A rack drive stands upright on a shelf inside a router's carriage. Datum: the pinion's axis, heights from the top of the rack, which passes under the shelf.

- The carriage's main plate is 288 in front; its side cheeks are 248 to each side. The rear is open.
- The gearbox stands on a plate 220 × 180, whose underside must lie at height 22, square to the axis. It is held by four M10 at ±90, ±65, and slides 2 each way, to and from the rack.
- An adjusting lug, 60 wide, sits at the shelf's rear edge, 110 behind the axis.
- The pinion is 68 over its teeth and goes in from above.

The pinion pushes sideways with 7 kN at most, and its helical teeth (19.5°) then thrust along its axis with 2.5 kN, up or down; the drive weighs 23 kg. 24 a year.

The push lies almost in the plane of the shelf, about 25 below its middle, so it tips the drive with only 175 N m. The thrust of the teeth bends the shelf more. A flat S235 plate of 15, welded to the main plate and both cheeks, holds both without ribs: even a strip of it, 318 wide without the hole and 14 thick, resting loosely on the cheeks, would see 335 N m from thrust and weight (2.7 kN × 496 / 4) and 88 from the tipping, together 41 MPa. Its underside runs 8 above the rack.

It is laser cut, 496 × 398, with an 80 hole that passes the pinion with 6 all round. Welding will pull it out of true, so a seat 250 wide is faced 1 deep afterwards, which puts the gearbox plate at height 22. The seat runs out to the rear edge, and it leaves room in front for the plate to slide. The four M10 threads are made after laser cutting. Six 6.6 holes hold the plate down for machining. Only the rear edge is broken; the other three are welded.

The part in CadQuery (millimetres):

```python
"""Saddle shelf. z = 0 is its underside, at height 8 over the rack; the rear is toward +Y."""

import cadquery as cq


def grid(xs, ys):
    return [(x, y) for x in xs for y in ys]


def both(v, about=0):
    return (about - v, about + v)


CLEAR = {3: 3.4, 5: 5.5, 6: 6.6, 8: 9, 10: 11, 12: 13.5, 16: 17.5, 20: 22}  # ISO 273, medium
EDGE_BREAK = 0.5
SADDLE_PAD_T = 10
GUIDE = {35: dict(w=34, h=29, top=55, wide=70, long=112, holes=50, deep=12), 30: dict(w=28, h=26, top=45, wide=60, long=98, holes=40, deep=10)}
PAD_T = 15
RACK_Y = 250
PINION_D = 63.66
RACK_LINE = 10
PINION_Y = RACK_Y - RACK_LINE - PINION_D / 2
SLIDE_BOLTS = grid(both(90), both(65))
SADDLE_W = 520
CHEEK_T = 12
SADDLE_BACK = -PAD_T - GUIDE[35]["top"] - SADDLE_PAD_T
SHELF_T = 15
SHELF_BACK = 110
SHELF_SINK = 1
SHELF_SEAT = (125, 105)
SHELF_TOOLING = grid(both(150), (-130, -20, 90))


def rect(wp, x0, x1, y0, y1):
    return wp.moveTo((x0 + x1) / 2, (y0 + y1) / 2).rect(x1 - x0, y1 - y0)


INSIDE = SADDLE_W / 2 - CHEEK_T

shelf = (
    rect(cq.Workplane("XY"), *both(INSIDE), SADDLE_BACK - PINION_Y, SHELF_BACK)
    .moveTo(0, 0).circle(80 / 2)
    .pushPoints(SLIDE_BOLTS).circle(10 / 2)
    .pushPoints(SHELF_TOOLING).circle(CLEAR[6] / 2)
    .extrude(SHELF_T)
)

# the free edge; the other three are welded
shelf = shelf.faces(">Y").edges("<Z").chamfer(EDGE_BREAK)
shelf = shelf.faces(">Y").edges(">Z").chamfer(EDGE_BREAK + SHELF_SINK)

# seat of the gearbox plate
seat = (
    rect(
        cq.Workplane("XY").workplane(offset=SHELF_T - SHELF_SINK),
        *both(SHELF_SEAT[0]), -SHELF_SEAT[1], SHELF_BACK + 30,
    )
    .extrude(SHELF_SINK)
    .edges("|Z").fillet(25)
)

result = shelf.cut(seat)
```
